- Job: line up and join the two thin plastic half shells of a drone's body where they meet across the nose, from inside.
- Datum: body centre, on the level seam plane; the nose points to -y.
- Shell outside at the seam: |x/126|^4.2 + |y/237|^4.2 = 1, in mm. The wall is 1.5 mm.
- Both shells draw in from the seam: at the nose by 4 mm at 16 mm above it, and by 3 mm at 14 mm below. Their sides are curved and draw in slowly at first: by no more than about 1.1 mm at 6 mm from the seam.
- The middle 150 mm of the seam is free of other features.
- The lower shell is fitted first; the upper one comes down over the strip.
- The shells are fairings and carry no flight load. The seam must keep out light rain and be separable for repair.
- 100 a year, used outdoors.

The strip has to follow a curve that is no circle, and only 100 are needed, so it is printed in PA12 without a tool.

It is a lap 12 mm high, 6 mm behind each shell, and 1.7 mm thick. It spans about 130 mm of the nose, inside the free length. Its outer face follows the shell's inside with a 0.15 mm gap for elastic sealant, which a blade can part later.

The shells draw in away from the seam, so a straight-sided strip would foul them at its edges. The upper and lower edges therefore lean inward by 1.1 mm at the nose. The upper lean also guides the second shell on as it comes down.

The part in build123d (millimetres):

```python
"""Nose strip."""

import math
from build123d import *

ARM_Z = 364
WALL = 1.5
WIDEST = (ARM_Z, 126, -237, 225)  # z, half width, nose, tail
NOSE_FULLNESS, TAIL_FULLNESS = 4.2, 5.5
SEAM_STRIP_H, SEAM_STRIP_T, SEAM_STRIP_GAP, SEAM_STRIP_LEAN = 12, 1.7, 0.15, (0.7, 1.1, 0.6)  # lean of its edges at flank, nose and tail


def plan_point(angle, z, half, nose, tail):
    """A point of the fuselage's plan at one height: a full oval, squarer at the tail."""
    c, s = math.cos(math.radians(angle)), math.sin(math.radians(angle))
    length, n = (tail, TAIL_FULLNESS) if s > 0 else (-nose, NOSE_FULLNESS)
    reach = (abs(c) ** n + abs(s) ** n) ** (-1 / n)
    return Vector(half * c * reach, length * s * reach, z)


start = -118
stop = -62

sections = []
for level in (-1, 0, 1):
    sides = []
    for inset in (WALL + SEAM_STRIP_GAP, WALL + SEAM_STRIP_GAP + SEAM_STRIP_T):
        sizes = [size - math.copysign(inset + abs(level) * give, size) for size, give in zip(WIDEST[1:], SEAM_STRIP_LEAN)]
        sides.append(Edge.make_spline([plan_point(start + (stop - start) * k / 6, level * SEAM_STRIP_H / 2, *sizes) for k in range(7)]))
    sections.append(Face(Wire([sides[0], Edge.make_line(sides[0] @ 1, sides[1] @ 1), sides[1], Edge.make_line(sides[1] @ 0, sides[0] @ 0)])))
with BuildPart() as strip:
    loft(sections, ruled=True)

result = strip.part
```
